This part closes the rear end of a hydropneumatic balancer and hangs it on its pivot. Measure from the middle of the pivot bearing, along the cylinder.

The bearing's outer ring is 72 x 28 mm and must be held both ways. The pin stands on a boss 76 mm across, whose face is 28 mm to one side of the bearing's middle; the cylinder swings past it. The liner (63 mm bore, 75 mm outside) starts at 136 mm. The jacket, 105 mm outside and 93 mm inside, ends at 112 mm, is bored out to 96 mm from there to 120 mm, and has an M95x2 internal thread from 120 to 140 mm.

Oil at up to 250 bar fills the gap between liner and jacket. It must reach an accumulator (M18x1.5 stud, 12 mm long) at 78 mm, and a gauge and a filling coupling (M10x1 studs, 8 mm long) at 84 mm, all square to the axis. The liner's inside must breathe. The pull is 46.5 kN. We build 300 a year.

Most of the head is round, so I turn it from 120 mm C45 and screw-cut the M95x2. A 63.05 mm spigot presses into the liner. One O-ring seals there and another under the jacket's end.

A full round would hit the pivot's boss. Up to 50 mm I mill it down to a tongue 44 mm thick, which passes the boss's face with 6 mm to spare, and the body behind clears the boss's rim. The bearing sits between a 66 mm shoulder and a circlip. Beside it the tongue carries 46.5 kN on about 2,030 mm², or 23 MPa on average.

Three 6 mm ways, drilled lengthwise 40 mm from the axis, open into the gap between liner and jacket. Each meets one port: accumulator, gauge or coupling. The gap itself joins them, so no cross-drilling needs plugging. A central 6 mm hole and a 5 mm side hole let the liner breathe.

The model, in build123d:

```python
"""Cylinder head."""

import math
from typing import NamedTuple
from build123d import *

class Round(NamedTuple):
    """A turned shape along z: steps (diameter, up to z) outside and inside, grooves (diameter, from z, to z), and the edges (diameter, z) that lead a seal on."""
    start: float
    outside: tuple
    inside: tuple = ()
    grooves: tuple = ()
    recesses: tuple = ()
    edge: float = 0.5
    leads: tuple = ()

    @property
    def end(self):
        return self.outside[-1][1]

    @property
    def d(self):
        return max(d for d, _ in self.outside)


def polar(radius, angle, centre=(0, 0)):
    return centre[0] + radius * math.cos(math.radians(angle)), centre[1] + radius * math.sin(math.radians(angle))


def ring(d, count, first=0, centre=(0, 0)):
    return tuple(polar(d / 2, first + 360 * k / count, centre) for k in range(count))


def up(z, x=0, y=0):
    return Plane((x, y, z), (1, 0, 0), (0, 0, 1))


def ahead(x, y=0, z=0):
    return Plane((x, y, z), (0, 0, -1), (1, 0, 0))


def behind(x, y=0, z=0):
    return Plane((x, y, z), (0, 0, -1), (-1, 0, 0))


def far(y, x=0, z=0):
    return Plane((x, y, z), (1, 0, 0), (0, 1, 0))


CENTRE = ((0, 0),)
TIGHT = 0.01
LEAD = 0.5
B6305 = (25, 62, 17)
B61911 = (55, 80, 13)
B22207 = (35, 72, 28)
SEAT_6305, SEAT_61911, SEAT_22207 = (outside - 2 * TIGHT for _, outside, _ in (B6305, B61911, B22207))  # N7
SEAL_LEAD = 1.25, 2.5  # DIN 3760 lead-in cone: its rise and its length
BORE = 63
JACKET_THREAD = 95
EYE_WIDTH = 44
EYE_SHOULDER = 66
CYLINDER_HEAD = Round(-52, ((120, 112), (JACKET_THREAD, 136), (BORE + 0.05, 152)), grooves=((91, 112, 116), (58, 142, 146)), edge=1.5)
LINER_END = 572
LINER = Round(136, ((75, LINER_END),), ((BORE, LINER_END),), edge=1)
OIL_WAY = 6
OIL_WAY_RADIUS = 40
HEAD_FLAT = 56
HEAD_TONGUE = 50
ACCUMULATOR_Z = 78
ACCUMULATOR_THREAD = 18
ACCUMULATOR_SEAT = 40
ACCUMULATOR_PORT = ACCUMULATOR_THREAD, 1.5, 16, 28  # thread, pitch, its depth, the hole's depth
FILL_Z = 84
FILL_SEAT = 22
FILL_PORT = (10, 1, 11, 18)
EYE_GROOVE = 75
EYE_SLOT = 2.65


def post(d, z0, z1, places=CENTRE, at=Plane.XY, draft=0, mode=Mode.ADD):
    """Round bosses or holes, d across at z1; with draft they widen toward z0."""
    root = d / 2 + abs(z1 - z0) * math.tan(math.radians(draft))
    way = Plane((0, 0, z0), (1, 0, 0), (0, 0, z1 - z0))
    one = Solid.make_cone(root, d / 2, abs(z1 - z0), way) if draft else Solid.make_cylinder(d / 2, abs(z1 - z0), way)
    add([at * Pos(*p) * one for p in places], mode=mode, clean=False)


def block(x, y, z, at=Plane.XY, mode=Mode.ADD):
    add(at * Solid.make_box(x[1] - x[0], y[1] - y[0], z[1] - z[0], Plane((x[0], y[0], z[0]))), mode=mode)


def spun(points, at=Plane.XY):
    """The outline (radius, z), revolved."""
    return at * Solid.revolve(Face(Wire.make_polygon([(r, 0, z) for r, z in points])), 360, Axis.Z)


def sink(at, outline, places):
    tool = spun(outline)
    add([at * Pos(*p) * tool for p in places], mode=Mode.SUBTRACT, clean=False)


def spot_face(at, d, places=CENTRE, above=12):
    post(d, 0, above, places, at, mode=Mode.SUBTRACT)


def drilled(at, d, depth, places=CENTRE):
    post(d, -depth, 1, places, at, mode=Mode.SUBTRACT)


def bored(at, d, depth, places=CENTRE):
    """A seat with a lead-in chamfer."""
    sink(at, [(0, -depth), (d / 2, -depth), (d / 2, -LEAD), (d / 2 + 2 * LEAD, LEAD), (0, LEAD)], places)


def threaded(at, size, pitch, depth, hole, places=CENTRE):
    core = (size - pitch) / 2
    sink(at, [(0, -hole), (core, -hole), (core, -depth), (size / 2, -depth), (size / 2, 1), (0, 1)], places)


def pointed(at, d, depth, places=CENTRE):
    """A blind hole that ends in the drill's point."""
    sink(at, [(0, -depth - 0.3 * d), (d / 2, -depth), (d / 2, 1), (0, 1)], places)


def contour(shape, side):
    """Points (diameter, z) along the outside (1) or the inside (-1) of a turned shape, with its edges broken."""
    steps, points, z0 = shape.outside if side > 0 else shape.inside, [], shape.start
    if not steps or steps[-1][1] < shape.end:
        steps = (*steps, (0, shape.end))
    for k, (d, z1) in enumerate(steps):
        for z, way, other in ((z0, 1, k - 1), (z1, -1, k + 1)):
            rise = side * (d - steps[other][0]) / 2 if 0 <= other < len(steps) else math.inf
            drop, run = SEAL_LEAD if (d, z) in shape.leads else (shape.edge, shape.edge)
            points += [(d - side * 2 * drop, z), (d, z + way * run)][::way] if d and rise > drop else [(d, z)]
        z0 = z1
    return points


def turned(shape, at=Plane.XY):
    solid = spun([(d / 2, z) for d, z in contour(shape, 1) + contour(shape, -1)[::-1]])
    for d, z0, z1 in shape.grooves:
        solid -= spun([(d / 2, z0), (shape.d, z0), (shape.d, z1), (d / 2, z1)])
    for d, z0, z1 in shape.recesses:
        solid -= spun([(0, z0), (d / 2, z0), (d / 2, z1), (0, z1)])
    add(at * solid)


EYE_SEAT, EYE_CLIP_FACE = (EYE_WIDTH + B22207[2]) / 2, far(B22207[2] / 2)


def eye_seat():
    """The seat of a spherical roller bearing, along y."""
    bored(far(EYE_WIDTH / 2), SEAT_22207, EYE_SEAT)
    drilled(far(EYE_WIDTH / 2), EYE_SHOULDER, EYE_WIDTH)
    post(EYE_GROOVE, 0, EYE_SLOT, at=EYE_CLIP_FACE, mode=Mode.SUBTRACT)


ACCUMULATOR_FACE = behind(-HEAD_FLAT, 0, ACCUMULATOR_Z)
FILL_FACE, GAUGE_FACE, OIL_WAYS = far(HEAD_FLAT, 0, FILL_Z), ahead(HEAD_FLAT, 0, FILL_Z), ring(2 * OIL_WAY_RADIUS, 4)[:3]
VENT_Z = 100
VENT_FACE = Plane((0, -CYLINDER_HEAD.d / 2, VENT_Z), (0, 0, 1), (0, -1, 0))

radius = CYLINDER_HEAD.d / 2
with BuildPart() as part:
    turned(CYLINDER_HEAD)
    block((-radius, radius), (-radius, -EYE_WIDTH / 2), (CYLINDER_HEAD.start, HEAD_TONGUE), mode=Mode.SUBTRACT)
    block((-radius, radius), (EYE_WIDTH / 2, radius), (CYLINDER_HEAD.start, HEAD_TONGUE), mode=Mode.SUBTRACT)
    eye_seat()
    spot_face(ACCUMULATOR_FACE, ACCUMULATOR_SEAT)
    threaded(ACCUMULATOR_FACE, *ACCUMULATOR_PORT)
    drilled(up(LINER.start), OIL_WAY, LINER.start - ACCUMULATOR_Z, OIL_WAYS)
    size, pitch, _, hole = FILL_PORT
    for face in (GAUGE_FACE, FILL_FACE):
        spot_face(face, FILL_SEAT)
        threaded(face, *FILL_PORT)
        pointed(face, size - pitch, hole)
    drilled(up(CYLINDER_HEAD.end), OIL_WAY, CYLINDER_HEAD.end - VENT_Z + OIL_WAY)
    drilled(VENT_FACE, OIL_WAY - 1, radius)

result = part.part
```
